This is the part of a C19 power connector that people hold. It covers a closed, rigid contact housing and the end of the cable. Datum: connector face z = 0, cable toward +z.

- The C20 inlet's recess is 29 x 21 mm and 20 deep. Blades of 6 x 2 enter at x = ±6.5, y = -4, and at x = 0, y = 4.
- The housing starts at z = 1.5 and is 25.6 x 17.6 at most as far as z = 22.8; from there to z = 32 it is 27 x 18.6.
- A cover shuts the housing at z = 24; behind it the housing is an open skirt round the crimps. From the cover a wall 22 mm wide runs to z = 36.5, and four fins between the cores reach z = 45.5 at most, within x = ±8.1 and y = ±5.
- PVC cable, 8.4 mm across; its sheath starts at z = 46, with loose cores in front.
- Outside the recess there is 35 x 28 mm of room, and the end must lie within z = 75.
- A hand pulls it off against up to 50 N, without tools.
- 60 N on the cable may shift it by less than 2 mm; no kink at the exit.
- Indoors, 0 to 45 °C; 200,000 a year.

Soft PVC, moulded over housing, cores and cable, fuses to the PVC sheath and so needs no clamp. It grips the sheath from z = 46 to 66: 60 N over π x 8.4 x 20 = 528 mm² is 0.11 MPa. The slip remains to be tested.

The nose is 21.5 mm long and 28 x 20 at its root, which leaves 0.5 mm a side in the recess. Draft of 0.6° makes the front about 0.45 mm smaller. Three windows of 7 x 2.8 mm let the blades through to the housing.

Side wings would use up the 35 mm of room, so the grip works lengthwise. From 31.5 x 24 mm the body narrows to a waist of 21 x 17.5, and a flange of 23.5 x 20.5 behind it takes the pull. Six low ribs on top and bottom help the thumb.

The tail tapers from 16.5 to 15 mm. Three slots, each turned 90° from the last, let the cable bend gradually. The grip's flanks lean 2° from a parting through the cable's axis.

The part in build123d (millimetres):

```python
"""Connector body."""

from functools import cache
from math import radians, tan
from build123d import *

DRAFT = 0.6  # along cores and slides
FLANK = 2  # draft of the body, from its parting at y = 0
PINCH = 0.03
CABLE_D = 8.4  # ordered to +-0.2, so that the body's mould closes on it; no rigid piece is threaded on it
CORE_D, CORE_CIRCLE = 2.9, 1.8  # insulated cores, whose stranded copper is 1.6 across
CORE_ANGLES = (210, 330, 90)
CONNECTOR_SHEATH_Z = 46
CORE_LEAD = 5
CONNECTOR_SLACK = (13, 6, 41)
BARREL_ARC, CRIMP_L = 300, 3.5
STRIP_T = 0.5
STRIP_BEND_R = 0.5
HEAD_D = 36.5
BLADE_W, BLADE_H = 6, 2
NOSE_W, NOSE_H, NOSE_L, NOSE_R = 28, 20, 21.5, 3.5  # at the root; the draft runs down from there
SLOT_W, SLOT_H, SLOT_PITCH, EARTH_OFFSET = 6.6, 2.4, 13, 8
LEAD_IN = 0.2  # the nose's chamfer, and the step round each slot by which the mould holds the housing against the melt
POLES = [*[Pos(side * SLOT_PITCH / 2, -EARTH_OFFSET / 2) * Rot(Z=180) for side in (-1, 1)], Pos(0, EARTH_OFFSET / 2)]  # line, neutral, earth
CONNECTOR_GRIP = [(NOSE_L, 31.5, 24, 4), (27, 31.5, 23.5, 4), (32.5, 29.5, 22, 4), (37.5, 24.5, 19, 4), (41.5, 21, 17.5, 4), (45.5, 22, 19, 4)]
CONNECTOR_FLANGE = (43.5, 48, 23.5, 20.5, 4.5)
CONNECTOR_TAIL = (66, 16.5, 15)
CONNECTOR_SLOTS = (52.5, 4, 3, 1.8)
RIB_Z, RIB_PITCH, RIB_W, RIB_H, RIB_LENGTHS = 30, 1.4, 0.8, 0.3, (14, 13.2, 12.4, 11.6, 10.8, 10)  # thumb pad
SHOULDER_R, FLANGE_R, TAIL_R, TAIL_CROWN = 0.8, 1.3, 1, 0.4
WEB_W, TAIL_SKIN = 4, 1.1  # what the slots of a bend relief leave
GATE_MARK_PROUD, GATE_MARK_SIZE = 0.5, (2.4, 1.4)  # the housing's gate mark at its largest; the melt flows round it
CONTACT_T, CONTACT_BEND_R = 0.7, 0.7  # half-hard brass strip, which yields at 330 MPa or more
BOX_W, BOX_H, BOX_Z, BOX_END, SEAM = 9, 5.4, 18, 20.5, 0.2
BOX_X, BOX_Y, BOX_R = (BOX_W - CONTACT_T) / 2, (BOX_H - CONTACT_T) / 2, CONTACT_BEND_R + CONTACT_T
BOX_PATH = [(0, BOX_Y), (BOX_X, BOX_Y), (BOX_X, -BOX_Y), (SEAM / 2, -BOX_Y)]  # x, y: one half
LEAF_W = BOX_W - 2 * BOX_R  # the stem's width too: 4.3 mm2 for 16 A
LEAF_PATH, LEAF_BEND_R = [(BOX_Y, BOX_Z), (BOX_Y, BOX_Z - CONTACT_T), (1.02, 6.8), (1.8, 5.5)], 1.8
CONNECTOR_CRIMP_Z, CONTACT_BARREL_D, CONTACT_BARREL_L = 32, 2, 7
CONTACT_BARREL = (LEAF_W / 2, BOX_Y - (CONTACT_BARREL_D + CONTACT_T) / 2)
COVER_Z, COVER_END = 22, 24
COVER_W, COVER_H = SLOT_PITCH + BOX_W, EARTH_OFFSET + BOX_H
BARRIER_T, BARRIER_END, FIN_H = 1.8, 36.5, 5
FINS = [(0, -1, 39), (7.2, -1, 45.5), (-2, 1, 40), (-6.8, 1, 45.5)]  # x, side of the barrier, end: they part the cores and core out the body
HOUSING_W, HOUSING_H, HOUSING_R = 25.6, 17.6, 2.3  # at the skirt
HOUSING_Z = 1.5
SKIRT_W, SKIRT_H, SKIRT_R, SKIRT_Z = 27, 18.6, 3.2, 22.8
SKIRT_BORE = [(COVER_END, 0), (COVER_END + 1.2, 1.05), (CONNECTOR_CRIMP_Z, 1.15)]  # z, how much wider a side than the cover's seat
DIVIDER_W, DIVIDER_H, DIVIDER_Y, DIVIDER_L = 2.4, 4.4, -2.8, 12  # cores out the wall between line and neutral
FLUTE_D, FLUTES = 3, [(-HOUSING_W / 2, 0), (HOUSING_W / 2, 0), (0, -HOUSING_H / 2)]  # lead the melt to the face
CORINGS = [(-8.3, 3.8), (8.3, 3.8)]
GATE_PIP_D, GATE_PIP = 2.4, CORINGS[1]  # the cover is gated on this pip, which stands free in a coring


def bent(path, plane, thickness=STRIP_T, radius=STRIP_BEND_R):
    """The section of sheet that follows a middle line."""
    with BuildSketch(plane) as section:
        with BuildLine():
            FilletPolyline(*path, radius=radius + thickness / 2)
        trace(line_width=thickness)
    return section.sketch


def barrel(bore, thickness, length):
    """A crimp barrel that ends on z = 0, rolled anticlockwise from a web that meets it at +x. A lip of the web runs to its end."""
    with BuildPart() as rolled:
        with BuildSketch(Plane.XZ) as wall:
            with Locations(((bore + thickness) / 2, -length / 2)):
                Rectangle(thickness, length)
        revolve(axis=Axis.Z, revolution_arc=BARREL_ARC)
        extrude(wall.sketch, amount=thickness, dir=(0, -1, 0))
    return rolled.part


@cache
def make_contact():
    with BuildPart() as contact:
        extrude(bent(BOX_PATH, Plane.XY.offset(BOX_Z), CONTACT_T, CONTACT_BEND_R), amount=BOX_END - BOX_Z, dir=(0, 0, 1))
        leaf = bent(LEAF_PATH, Plane.YZ.offset(LEAF_W / 2), CONTACT_T, LEAF_BEND_R)
        extrude(leaf, amount=LEAF_W / 2, dir=(-1, 0, 0))
        extrude(leaf.mirror(Plane.XZ), amount=(LEAF_W - SEAM) / 2, dir=(-1, 0, 0))
        mirror(about=Plane.YZ)
        with BuildSketch(Plane.XY.offset(BOX_END)):  # stem
            with Locations((0, BOX_Y)):
                Rectangle(LEAF_W, CONTACT_T)
        extrude(amount=CONNECTOR_CRIMP_Z - CRIMP_L - BOX_END)
        with Locations((*CONTACT_BARREL, CONNECTOR_CRIMP_Z)):
            add(barrel(CONTACT_BARREL_D, CONTACT_T, CONTACT_BARREL_L).mirror(Plane.XZ), rotation=(0, 0, 90))
    return contact.part


def cover_blank(more=0):
    """The cover's plate and its three plugs, so much larger all round."""
    with BuildPart() as blank:
        with BuildSketch(Plane.XY.offset(COVER_Z)):
            RectangleRounded(COVER_W + 2 * more, COVER_H + 2 * more, BOX_R + more)
        extrude(amount=COVER_END - COVER_Z)
        with BuildSketch(Plane.XY.offset(BOX_END)):
            with Locations(POLES):
                RectangleRounded(BOX_W + 2 * more, BOX_H + 2 * more, BOX_R + more)
        extrude(amount=COVER_Z - BOX_END)
    return blank.part


@cache
def make_cover():
    with BuildPart() as cover:
        add(cover_blank(PINCH))
        with BuildSketch(Plane.XY.offset(COVER_Z)):
            with Locations(GATE_PIP):
                Circle(GATE_PIP_D / 2)
        extrude(amount=BOX_END - COVER_Z, taper=DRAFT)
        with BuildSketch(Plane.XY.offset(BOX_END)):  # notches, into which the stems are laid from the side
            with Locations(POLES), Locations((0, BOX_H / 2 - CONTACT_T + PINCH)):
                Rectangle(LEAF_W - 2 * PINCH, 2 * CONTACT_T, align=(Align.CENTER, Align.MIN))
        extrude(amount=COVER_END - BOX_END, mode=Mode.SUBTRACT)
        with BuildSketch(Plane.XY.offset(BOX_END)):  # sockets for the tips of the blades that carry the insert in the body's mould
            with Locations(POLES):
                Rectangle(BLADE_W + 2 * PINCH, BLADE_H + 2 * PINCH)
        extrude(amount=COVER_Z - BOX_END, mode=Mode.SUBTRACT)
        with BuildSketch(Plane.XY.offset(COVER_END)):
            Rectangle(COVER_W + 2 * PINCH, BARRIER_T)
        extrude(amount=BARRIER_END - COVER_END, taper=DRAFT)
        for x, side, end in FINS:
            with BuildSketch(Plane.XY.offset(COVER_END)):
                with Locations((x, side * (FIN_H - BARRIER_T / 2) / 2)):
                    Rectangle(BARRIER_T, FIN_H + BARRIER_T / 2)
            extrude(amount=end - COVER_END, taper=DRAFT)
    return cover.part


@cache
def housing_outside():
    """The housing with its chambers still solid."""
    with BuildPart() as block:
        for size, end in (((HOUSING_W, HOUSING_H, HOUSING_R), HOUSING_Z), ((SKIRT_W, SKIRT_H, SKIRT_R), CONNECTOR_CRIMP_Z)):
            with BuildSketch(Plane.XY.offset(SKIRT_Z)):
                RectangleRounded(*size)
            extrude(amount=end - SKIRT_Z, taper=DRAFT)
        with BuildSketch(Plane.XY.offset(HOUSING_Z)):  # the body keys into it
            with Locations((0, DIVIDER_Y)):
                Rectangle(DIVIDER_W, DIVIDER_H)
        extrude(amount=DIVIDER_L, taper=DRAFT, mode=Mode.SUBTRACT)
        with BuildSketch(Plane.XY.offset(BOX_END)):  # the flutes stop short of the cover's seat
            with Locations(FLUTES):
                Circle(FLUTE_D / 2)
        extrude(amount=-BOX_END, taper=-DRAFT, mode=Mode.SUBTRACT)
        for z, more in SKIRT_BORE:
            with BuildSketch(Plane.XY.offset(z)):
                RectangleRounded(COVER_W + 2 * more, COVER_H + 2 * more, BOX_R + more)
        loft(ruled=True, mode=Mode.SUBTRACT)
    return block.part


def grip_section(z, width, height, corner):
    """A rounded rectangle at z whose sides lean in from the parting."""
    x, y, lean = width / 2, height / 2, height / 2 * tan(radians(FLANK))
    with BuildSketch(Plane.XY.offset(z)) as section:
        Polygon((x, 0), (x - lean, y), (lean - x, y), (-x, 0), (lean - x, -y), (x - lean, -y), align=None)
        fillet([v for v in section.vertices() if abs(v.Y) > y / 2], corner)
    return section.sketch


def slab(z, thickness, lean):
    """A wall across the axis at z, so thick on the parting, whose faces lean in from there."""
    with BuildPart() as wall:
        with BuildSketch(Plane.XZ):
            with Locations((0, z)):
                Rectangle(HEAD_D, thickness)
        extrude(amount=HEAD_D / 2, taper=lean, both=True)
    return wall.part


def flange_and_tail(flange, tail, slots):
    """The flange that the fingers pull on, and the bend relief with its staggered slots."""
    front, back, *size = flange
    end, root_d, end_d = tail
    first, pitch, count, width = slots
    with BuildPart() as relief:
        extrude(grip_section(front - 1, *size), amount=back - front + 2)
        add(slab((front + back) / 2, back - front, FLANK), mode=Mode.INTERSECT)
        fillet([e for e in relief.edges() if e.bounding_box().size.Z < 1 and abs(e.center().Y) > 1], FLANGE_R)
        with BuildSketch(Plane.XZ) as cone:
            Polygon((0, back - 1), (root_d / 2, back - 1), (end_d / 2, end - TAIL_CROWN), (0, end), align=None)
            fillet(cone.vertices().sort_by(Axis.Y)[-2], TAIL_R)
        revolve(axis=Axis.Z)
        for k in range(count):
            with BuildSketch(Plane.XY.offset(first + k * pitch), mode=Mode.PRIVATE) as ring:
                Circle(root_d)
                Circle(CABLE_D / 2 + TAIL_SKIN, mode=Mode.SUBTRACT)
                Rectangle(2 * root_d, WEB_W, rotation=90 * k, mode=Mode.SUBTRACT)
            slot = extrude(ring.sketch, amount=width, both=True, mode=Mode.PRIVATE)
            add(slot & slab(first + k * pitch, width, -FLANK / 2), mode=Mode.SUBTRACT)
    return relief.part


@cache
def connector_outside():
    with BuildPart() as connector:
        grip = loft([grip_section(*row) for row in CONNECTOR_GRIP])
        fillet(connector.faces().sort_by(Axis.Z)[0].edges(), SHOULDER_R)
        with BuildSketch(Plane.XZ):
            for k, length in enumerate(RIB_LENGTHS):
                with Locations((0, RIB_Z + k * RIB_PITCH)):
                    Rectangle(length, RIB_W)
        ribs = extrude(amount=-NOSE_H, mode=Mode.PRIVATE) & Pos(Y=RIB_H) * grip
        add([ribs, ribs.mirror(Plane.XZ)])
        with BuildSketch(Plane.XY.offset(NOSE_L)):
            RectangleRounded(NOSE_W, NOSE_H, NOSE_R)
        extrude(amount=-NOSE_L, taper=DRAFT)
        chamfer(connector.faces().sort_by(Axis.Z)[0].edges(), LEAD_IN)
        with BuildSketch():
            with Locations(POLES):
                Rectangle(SLOT_W + 2 * LEAD_IN, SLOT_H + 2 * LEAD_IN)
        extrude(amount=HOUSING_Z, mode=Mode.SUBTRACT)
        add(flange_and_tail(CONNECTOR_FLANGE, CONNECTOR_TAIL, CONNECTOR_SLOTS))
    return connector.part


def stripped_core(crimp, sheath_z, angle, *bow):
    """The middle line of a stripped core, from its crimp to its place in the sheath."""
    start, end, lead = Vector(crimp), Vector(CORE_CIRCLE, 0, sheath_z).rotate(Axis.Z, angle), Vector(0, 0, CORE_LEAD)
    return Edge.make_bezier(start, start + lead, *bow, end - lead, end)


CONNECTOR_CORES = [stripped_core((pole * Pos(*CONTACT_BARREL, CONNECTOR_CRIMP_Z)).position, CONNECTOR_SHEATH_Z, angle, *bow)
                   for pole, angle, bow in zip(POLES, CORE_ANGLES, ([], [], [CONNECTOR_SLACK]))]


def cable_end(lines, crimp_lengths, end):
    """The sheath as far as z = end, and its three cores, which fill their crimps."""
    start = (lines[0] @ 1).Z
    cores = [Solid.sweep(Face(Wire.make_circle(CORE_D / 2, Plane(line @ 0))), line) for line in lines]
    crimps = [Solid.make_cylinder(CORE_D / 2, length, Plane(line @ 0).offset(-length)) for line, length in zip(lines, crimp_lengths)]
    return [Solid.make_cylinder(CABLE_D / 2, end - start, Plane.XY.offset(start)), *cores, *crimps]


def gate_mark(width, z):
    """What is left of the gate on the side of a rigid moulding, so wide, that is parted at z."""
    return Pos(width / 2, 0, z) * Box(2 * GATE_MARK_PROUD, *GATE_MARK_SIZE, align=(Align.CENTER, Align.CENTER, Align.MIN), mode=Mode.PRIVATE)


def connector_insert(cable_to):
    """What the connector body is moulded over: the shut housing, the contacts' tails and the cable."""
    metal = [pole * make_contact() for pole in POLES]
    cable = cable_end(CONNECTOR_CORES, [CONNECTOR_CRIMP_Z - COVER_END] * 3, cable_to)
    return [housing_outside(), gate_mark(SKIRT_W, SKIRT_Z), make_cover(), *metal, *cable]


with BuildPart() as body:
    add(connector_outside())
    for piece in connector_insert(CONNECTOR_TAIL[0] + 1):
        add(piece, mode=Mode.SUBTRACT)

result = body.part
```
